A drone's battery dome hooks in at the front, and needs something at the rear to hold it down on its foam gasket. One per aircraft, 100 a year.

Take the datum on the dome's outer face, midway between two 2.5 mm rivets that stand 4.5 mm either side of it along the slope. X runs down the slope, Z out of the dome. The dome's rim lies at about x 16, z -4, and must not be touched.

An M3 thumb screw with a 12 mm head goes into the hub at x 34.8, z -11.9. Its axis leans 36° further outward than Z. That point is where the latch's underside should lie, just above a 6 mm clip on the screw's waist. The clip must keep the screw in the latch when the dome is off.

The latch lives outdoors and is worked by hand before each flight.

The two fixing faces differ by 36°, so a flat strap with one 36° bend lies square on both. The bend's corner is 18.5 mm from the datum, beyond the dome's rim, and the second leg drops 20.2 mm from there to the screw.

I cut it from 1 mm stainless steel 304, which needs no paint where fingers and a screw head would rub it off. It is laser cut and bent on an inner radius of 2 mm.

The strap is 10 mm wide. That leaves 3.3 mm of metal each side of the 3.4 mm screw hole, and the 6 mm clip can't pass this hole, so the screw stays captive. The two 2.6 mm rivet holes stop the strap from swivelling. The ends run 5 mm past the outer holes, with their corners rounded to 4 mm so that they don't catch a hand.

CAD program (CadQuery, mm):

```python
"""Dome latch. A strap riveted to the dome's tail, held down by a thumb screw."""

import math
import cadquery as cq


def sin(degrees):
    return math.sin(math.radians(degrees))


def cos(degrees):
    return math.cos(math.radians(degrees))


def tan(degrees):
    return math.tan(math.radians(degrees))


M3_CLEAR = 3.4
HUB_R = 170
HUB_TOP = 48
SHOULDER_R = 95
DOME_CROWN_R = 256
DOME_H = 56
GASKET_T = 3
GASKET_SQUEEZE = 1
DOME_Z = HUB_TOP + GASKET_T - GASKET_SQUEEZE
LATCH_W, LATCH_T, LATCH_BEND_R, LATCH_UPPER, LATCH_LOWER = 10, 1, 2, 34, 20
LATCH_RIVETS, LATCH_RIVET_D, LATCH_END = (-4.5, 4.5), 2.5, 5
RIVET_NUT_FLANGE = 0.6
CLIP_T = 0.6
LATCH_FOOT = cq.Location(
    (HUB_R - SHOULDER_R * (1 - cos(LATCH_LOWER)), 0, SHOULDER_R * sin(LATCH_LOWER)),
    (0, 1, 0),
    90 - LATCH_LOWER,
)
LATCH_HEAD = cq.Location(
    (DOME_CROWN_R * sin(LATCH_UPPER), 0, DOME_Z + DOME_H - DOME_CROWN_R * (1 - cos(LATCH_UPPER))),
    (0, 1, 0),
    LATCH_UPPER,
)
LATCH_BEND = 90 - LATCH_LOWER - LATCH_UPPER
LATCH_EYE = cq.Vector(
    *(LATCH_HEAD.inverse * LATCH_FOOT * cq.Location((0, 0, RIVET_NUT_FLANGE + CLIP_T))).toTuple()[0]
)
LATCH_DROP = -LATCH_EYE.z / sin(LATCH_BEND)
LATCH_CORNER = LATCH_EYE.x - LATCH_DROP * cos(LATCH_BEND)

lead = LATCH_BEND_R * tan(LATCH_BEND / 2)
head_start = LATCH_RIVETS[0] - LATCH_END
foot = LATCH_DROP - lead + LATCH_END


def bend(lift, angle):
    """Point on the bend, at an angle from its start."""
    r = LATCH_BEND_R + lift
    return (LATCH_CORNER - lead + r * sin(angle), r * cos(angle) - LATCH_BEND_R)


latch = (
    cq.Workplane("XZ")
    .moveTo(head_start, 0)
    .lineTo(*bend(0, 0))
    .threePointArc(bend(0, LATCH_BEND / 2), bend(0, LATCH_BEND))
    .polarLine(foot, -LATCH_BEND)
    .polarLine(LATCH_T, 90 - LATCH_BEND)
    .polarLine(foot, 180 - LATCH_BEND)
    .threePointArc(bend(LATCH_T, LATCH_BEND / 2), bend(LATCH_T, 0))
    .lineTo(head_start, LATCH_T)
    .close()
    .extrude(LATCH_W / 2, both=True)
)
latch = (
    latch.edges()
    .filter(lambda edge: abs(edge.Length() - LATCH_T) < 1e-6)
    .fillet(LATCH_W / 2 - 1)
)

rivets = (
    cq.Workplane("XY")
    .pushPoints([(x, 0) for x in LATCH_RIVETS])
    .circle(LATCH_RIVET_D / 2 + 0.05)
    .extrude(2 * LATCH_T, both=True)
)
eye = (
    cq.Workplane(
        cq.Plane(
            origin=LATCH_EYE,
            xDir=(cos(LATCH_BEND), 0, -sin(LATCH_BEND)),
            normal=(sin(LATCH_BEND), 0, cos(LATCH_BEND)),
        )
    )
    .circle(M3_CLEAR / 2)
    .extrude(2 * LATCH_T, both=True)
)

result = latch.cut(rivets).cut(eye)
```
